In a welding robot's base, a large gear wheel must stand still while the robot's frame turns round it, and this part ties the wheel to the foot and lets the cables through. Measured up from its lower end, it carries a lip seal for a 70 mm shaft at 9 to 17 mm, a 70x90x10 ball bearing at 18 to 28, the wheel's 70 mm bore at 28 to 45, a second such bearing at 83 to 93 and a second seal at 95 to 103. The wheel's top face has eight M8 threads on a 94 mm circle, with four 8 mm pin holes midway between threads. A steel plate under the lower end is held by eight M8 screws and four 6 mm pins on a 55 mm circle. A cable liner needs a 40 mm bore and room for its 50 mm rim above. Peak torque is 800 N m; oil surrounds the wheel. We need 1,000 a year.

Torque enters at the wheel and leaves at the lower end, so the metal belongs between them. There the shaft is 70 mm outside and 40 inside, and 800 N m gives less than 25 MPa of shear, even across the screw holes. The screw circles set the shape: eight M8 threads fit into the 15 mm wall, and a 110 mm flange, 10 thick, takes the wheel's screws and pins from above.

Above the flange a 76 mm shoulder stops the upper bearing. Just below the flange's top the bore opens to 52 mm, which leaves a ledge for the liner's rim.

I turn it from quenched and tempered 42CrMo4. The 70 mm seats are ground, as bearings and seal lips share them. Each end has a cone, 2 mm deep and 4 long, so that a lip slides on without being cut. At the lower face the 55 mm circle carries 29 kN, which screw friction and the four pins share.

The part in build123d (millimetres):

```python
"""Hollow shaft, upright; its lower end lies at z = 128."""

from collections import namedtuple
from math import acos, cos, degrees, pi, radians, sin, tan
from build123d import *

Round = namedtuple("Round", "start outside inside coned", defaults=[(), ()])  # steps of (diameter, level where it ends), and the outside ones that start with a cone (-1: the last ends in one)
Holes = namedtuple("Holes", "name at way steps")  # steps of (operation, diameter, depth)
DOWN = (0, 0, -1)
SIDES = (-1, 1)


def polar(radius, angle, centre=(0, 0)):
    return centre[0] + radius * cos(radians(angle)), centre[1] + radius * sin(radians(angle))


def ring(diameter, count, first=0, centre=(0, 0)):
    return [polar(diameter / 2, first + 360 * k / count, centre) for k in range(count)]


def at_z(z, points):
    return [(x, y, z) for x, y in points]


def tip(gear):
    return gear.module * (gear.teeth + 2 + 2 * gear.shift)


PITCH = {3: 0.5, 4: 0.7, 5: 0.8, 6: 1, 8: 1.25, 10: 1.5, 12: 1.75, 16: 1.5, 20: 1, 30: 1}  # fine from M16
CHAMFER = 0.5
PRESS = 0.03
SLIP = 0.04
DRILL_POINT = 140
GRIP = 0.006
SEAL_CONE = (2, 4)  # depth and length of the lead-in for a 70 mm lip seal, ISO 6194-1
BACKLASH = {0.8: 0.025, 1: 0.035, 1.5: 0.035}
COVER_ROOM = 174
LARGE_PIN = (8, 20, 11.5)
TRAIN_RISE = 37
DRUM_BOSS = COVER_ROOM + TRAIN_RISE
CROWN_TOP = 128
CABLE_BORE = 40
CROWN_SCREWS, CROWN_PINS, FIXED_WHEEL_SCREWS, FIXED_WHEEL_PINS = ring(55, 8), ring(55, 4, 22.5), ring(94, 8), ring(94, 4, 22.5)
DECK_BOSS = 235
HOLLOW_SHAFT = Round(CROWN_TOP, [(70 + GRIP, 173), (110, 183), (76, DRUM_BOSS), (70 + GRIP, DECK_BOSS - 2)], [(CABLE_BORE, 180), (52, DECK_BOSS - 2)], coned=[0, -1])


def tapped(name, at, way, size, depth):
    return Holes(name, at, way, [("tap", size, depth)])


def drilled(name, at, way, size, depth):
    return Holes(name, at, way, [("drill", size, depth)])


def reamed(name, at, way, size, depth):
    return Holes(name, at, way, [("ream", size, depth)])


HOLLOW_SHAFT_HOLES = [tapped("membrane", at_z(CROWN_TOP, CROWN_SCREWS), DOWN, 8, 16), reamed("pins", at_z(CROWN_TOP, CROWN_PINS), DOWN, 6, 14),
                      drilled("wheel screws", at_z(HOLLOW_SHAFT.outside[0][1], FIXED_WHEEL_SCREWS), DOWN, 9, 11), reamed("wheel pins", at_z(HOLLOW_SHAFT.outside[0][1], FIXED_WHEEL_PINS), DOWN, LARGE_PIN[0], 11)]


def revolved(points):
    """A closed (radius, level) section turned about z."""
    with BuildPart() as part:
        with BuildSketch(Plane.XZ):
            Polygon(*points, align=None)
        revolve(axis=Axis.Z)
    return part.part


def contour(start, steps, sense, sharp=(), mouth=CHAMFER, coned=()):
    """(radius, level) along the outside (sense 1) or the bore (-1) of a turned piece, with a lead-in at each free corner."""
    points = []
    for k, (d, end) in enumerate(steps):
        leads = [mouth if not 0 <= n < len(steps) else min(CHAMFER, sense * (d - steps[n][0]) / 2 - 0.5) for n in (k - 1, k + 1)]
        first, last = (c if c >= 0.25 and d and d not in sharp else 0 for c in leads)
        first, along = SEAL_CONE if k in coned else (first, first)
        last, back = SEAL_CONE if k - len(steps) in coned else (last, last)
        points += [(d / 2 - sense * first, start)] * bool(first) + [(d / 2, start + along), (d / 2, end - back)] + [(d / 2 - sense * last, end)] * bool(last)
        start = end
    return points


def turned(shape, sharp=(), mouth=CHAMFER):
    bore = shape.inside or [(0, shape.outside[-1][1])]
    return revolved(contour(shape.start, shape.outside, 1, sharp, coned=shape.coned) + contour(shape.start, bore, -1, (), mouth)[::-1])


def pilot(how, size, depth):
    """Diameter and depth of the drill that goes first."""
    return {"tap": (round(size - PITCH.get(size, 0) + 0.01, 1), depth + 2.5 * PITCH.get(size, 0)), "ream": (round(size - 0.2, 1), depth + 1)}.get(how, (size, depth))


def seat(point, way):
    return Plane(point, z_dir=way).location


def cutters(table):
    """What a table of holes takes away."""
    solids = []
    for holes in table:
        with BuildPart() as tool:
            for how, size, depth in holes.steps:
                if how == "sink":
                    add(revolved([(0, 0), (size / 2, 0), (0, -depth)]))
                    continue
                Cylinder(size / 2, depth, align=(Align.CENTER, Align.CENTER, Align.MAX))
                if how in ("drill", "tap", "ream"):
                    d, deep = pilot(how, size, depth)
                    add(revolved([(0, 0), (d / 2, 0), (d / 2, -deep), (0, -deep - d / 2 / tan(radians(DRILL_POINT / 2)))]))
        solids += [seat(p, holes.way) * tool.part for p in holes.at]
    return solids


def flat_cutters(*flats):
    return [Rot(0, 0, turn) * Solid.make_box(20, 60, f.end - f.start, Plane((f.height, -30, f.start))) for f in flats for turn in (0, 180)[:1 + f.both]]


def half_tooth(module, teeth, shift, radius, backlash):
    """Half the angle, in degrees, that a 20 degree involute tooth spans at this radius."""
    pressure, pitch_radius = radians(20), module * teeth / 2
    here = acos(min(1, pitch_radius * cos(pressure) / radius))
    thick = module * (pi / 2 + 2 * shift * tan(pressure)) - backlash
    return degrees(thick / 2 / pitch_radius + tan(pressure) - pressure - tan(here) + here)


def toothed(gear):
    """The ring that hobbing takes away; a tooth stands on +x."""
    top = tip(gear) / 2
    root, base = top - 2.25 * gear.module, gear.module * gear.teeth / 2 * cos(radians(20))
    low = base if base > root + 0.1 else root
    flank = [(r, half_tooth(*gear[:3], r, BACKLASH[gear.module])) for r in (low, (low + top) / 2, top + 0.05)]
    edges = []
    for k in range(gear.teeth):
        turn, step = 360 * k / gear.teeth, 360 / gear.teeth
        rise, fall = ([polar(r, turn + s * a) for r, a in flank] for s in SIDES)
        feet = [polar(root, turn + a) for a in (-flank[0][1], flank[0][1], step - flank[0][1])]
        edges += [Edge.make_three_point_arc(*rise), Edge.make_line(rise[-1], fall[-1]), Edge.make_three_point_arc(*fall[::-1])]
        if low > root:
            edges = edges[:-3] + [Edge.make_line(feet[0], rise[0])] + edges[-3:] + [Edge.make_line(fall[0], feet[1])]
        edges.append(Edge.make_line(feet[1], feet[2]))
    return Solid.extrude(Pos(0, 0, gear.start) * Face(Wire.make_circle(top + 2), [Wire(edges)]), (0, 0, gear.end - gear.start))


def d_bore(bore, height, start, end):
    """A round bore with one flat."""
    with BuildPart() as part:
        with BuildSketch(Plane.XY.offset(start)):
            Circle(bore / 2)
            split(bisect_by=Plane.YZ.offset(height), keep=Keep.BOTTOM)
        extrude(amount=end - start)
    return part.part


def before_broaching(shape, flat):
    """The blank with the pilot hole of its D-shaped bore, and the chamfer that leads into the whole D."""
    if not flat:
        return shape, CHAMFER
    (bore, end), = shape.inside
    return shape._replace(inside=[(round(2 * flat - 0.1, 1), end)]), bore / 2 - flat + 0.35


shape = HOLLOW_SHAFT
holes = HOLLOW_SHAFT_HOLES
flats = ()
gear = None
flat_in_bore = 0

with BuildPart() as part:
    blank, mouth = before_broaching(shape, flat_in_bore)
    add(turned(blank, [max(d for d, _ in shape.outside)] if gear else (), mouth))
    if holes or flats:
        add(cutters(holes) + flat_cutters(*flats), mode=Mode.SUBTRACT)
    if flat_in_bore:
        add(d_bore(shape.inside[0][0] - PRESS, flat_in_bore + SLIP / 2, shape.start, shape.inside[0][1]), mode=Mode.SUBTRACT)
    if gear:
        add(toothed(gear), mode=Mode.SUBTRACT)

result = part.part
```
